The cradle of a cassette stage has two long sides on which a wafer cassette's walls stand. Design one side; it must fit left and right alike.

Heights are from the cradle's bottom line, X from its middle. The cassette stands at height 44, on walls that pass outside locators whose flanks reach X 42.5. The cradle's outer faces lie at X 53, and a roller drive keeps everything within X 20 occupied.

Two end plates stand 160 mm apart. Each has M4 screws at X 48, heights 23 and 39, and a 3 mm dowel between them at height 31, standing 5 mm proud. A sheet floor 130 mm long closes the cradle from below at height 7, with M3 screws at X 48, 50 mm either side of the middle.

One end plate is fixed and the rest hangs from it: 1 kg of cassette, 143 mm long and held against that plate, and about 0.8 kg of cradle. The place is a clean room. We make 160 a year.

Each rail is a shelf for the cassette and also half of the beam that holds the cradle's far end. I mill it from 6061 bar, 160 mm long and 37 mm high, and anodise it.

The web is 10 mm thick, from X 43 to 53, so the screws at X 48 sit in its middle. The top 12 mm widen to 16 mm and reach in to X 37, which gives the cassette's wall a landing that runs in past the locator's flank.

At the fixed end the load makes (1 × 71.5 + 0.8 × 80) × 9.81 = 1.33 N m, or 0.67 a rail. The web is 26 mm high there: 670 / 1,127 = 0.6 MPa. The M4 screws, 16 mm apart, see about 42 N. Their threads are 12 mm deep.

Both ends have the same threads and dowel hole, so one piece turned round serves either side. The lower corners are notched, 15 mm long and 11 high, with a 3.5 mm inside radius. Two M3 threads underneath hold the floor.

The model, in CadQuery:

```python
"""Rail.

X runs along the rail from its middle, Y is the height above the cradle's bottom line,
and Z runs inward from the outer face, which lies at the brief's X 53.
"""

import cadquery as cq

PITCH = {2.5: 0.45, 3: 0.5, 4: 0.7, 5: 0.8}
PIN_D, PIN_DEPTH = 3, 5  # the cradle's dowels
DEPTH_PLAY = 0.5  # under the tip of a dowel
CRADLE_L = 160
RAIL_Z, RAIL_WEB, RAIL_HEAD, NOTCH_L, NOTCH_Z = (7, 44), 10, (16, 12), 15, 18
RAIL_SCREW_ZS = (23, 39)
RAIL_PIN_Z = sum(RAIL_SCREW_ZS) / 2
FLOOR_SCREW_GAP = 100


def mouths(part, origin, x_dir, out):
    """The part with a workplane for holes that open toward `out`."""
    return part.copyWorkplane(cq.Workplane(cq.Plane(origin, x_dir, out)))


def drill(part, points, diameter, depth):
    return part.pushPoints(points).hole(diameter, depth)


def tap(part, points, size, depth):
    """A blind thread; the tap drill goes three pitches deeper."""
    part = drill(part, points, size, depth)
    return drill(part, points, size - PITCH[size], depth + 3 * PITCH[size])


def dowel_hole(part, points, diameter, dowel_depth):
    """A blind reamed hole; its pilot goes deeper."""
    part = drill(part, points, diameter, dowel_depth + DEPTH_PLAY)
    return drill(part, points, diameter - 0.2, dowel_depth + 3 * DEPTH_PLAY)


(under, top), (head_w, head_h), end = RAIL_Z, RAIL_HEAD, CRADLE_L / 2
foot = end - NOTCH_L

web = (
    cq.Workplane("XY")
    .polyline(
        [
            (-foot, under),
            (foot, under),
            (foot, NOTCH_Z),
            (end, NOTCH_Z),
            (end, top),
            (-end, top),
            (-end, NOTCH_Z),
            (-foot, NOTCH_Z),
        ]
    )
    .close()
    .extrude(RAIL_WEB)
    .edges("|Z")
    .edges(
        cq.selectors.BoxSelector(
            (-foot - 1, NOTCH_Z - 1, 0), (foot + 1, NOTCH_Z + 1, RAIL_WEB)
        )
    )
    .fillet(3.5)
)
head = (
    cq.Workplane("XY")
    .box(CRADLE_L, head_h, head_w, centered=(True, False, False))
    .translate((0, top - head_h, 0))
)
rail = web.union(head)

for side in (-1, 1):
    rail = mouths(rail, (side * end, 0, RAIL_WEB / 2), (0, 1, 0), (side, 0, 0))
    rail = tap(rail, [(z, 0) for z in RAIL_SCREW_ZS], 4, 12)
    rail = dowel_hole(rail, [(RAIL_PIN_Z, 0)], PIN_D, PIN_DEPTH)

rail = mouths(rail, (0, under, RAIL_WEB / 2), (1, 0, 0), (0, -1, 0))
rail = tap(rail, [(-FLOOR_SCREW_GAP / 2, 0), (FLOOR_SCREW_GAP / 2, 0)], 3, 8)

result = rail
```
